Every current transformer we ship must show its ratio, accuracy class, burden, voltage, serial number and terminal marks for as long as it is in service. Design the plate that carries this text.

It goes on the front of a cast epoxy body, in a shallow recess with a flat floor 70.5 mm wide and 26 mm high, with 0.5 mm corners. The rim stands 1.2 mm above the floor, and the plate must lie below it so that a cleaning cloth doesn't catch its edge. An assembler places it by hand after the electrical test.

A live busbar runs above the recess and two bare terminals sit below it, so the plate must not conduct. The surface may reach about 80 °C in dry cabinet air. Quantity: 5,000 a year.

Printed polyester film doesn't conduct, stands 80 °C and takes fine text. A metal plate would put a loose conductor between the bar and the terminals if it came off.

The plate is 69 x 22 mm. In the recess that leaves 0.75 mm at each end and 2 mm above and below, so it drops in by hand without trimming, and the ends line it up by eye. The corners are rounded at 0.5 mm, like the recess, which also makes them less likely to lift.

At 0.2 mm thick it lies 1 mm below the rim, out of a cloth's way. Self-adhesive film needs no holes or pins in the body. It is printed first and then cut on a steel-rule die, and the serial number can be added at the test bench.

The model, in build123d:

```python
"""Nameplate."""

from build123d import *

PLATE_W, PLATE_H, PLATE_R = 69, 22, 0.5
PLATE_T = 0.2

with BuildPart() as plate:
    with BuildSketch():
        RectangleRounded(PLATE_W, PLATE_H, PLATE_R)
    extrude(amount=PLATE_T)

result = plate.part
```
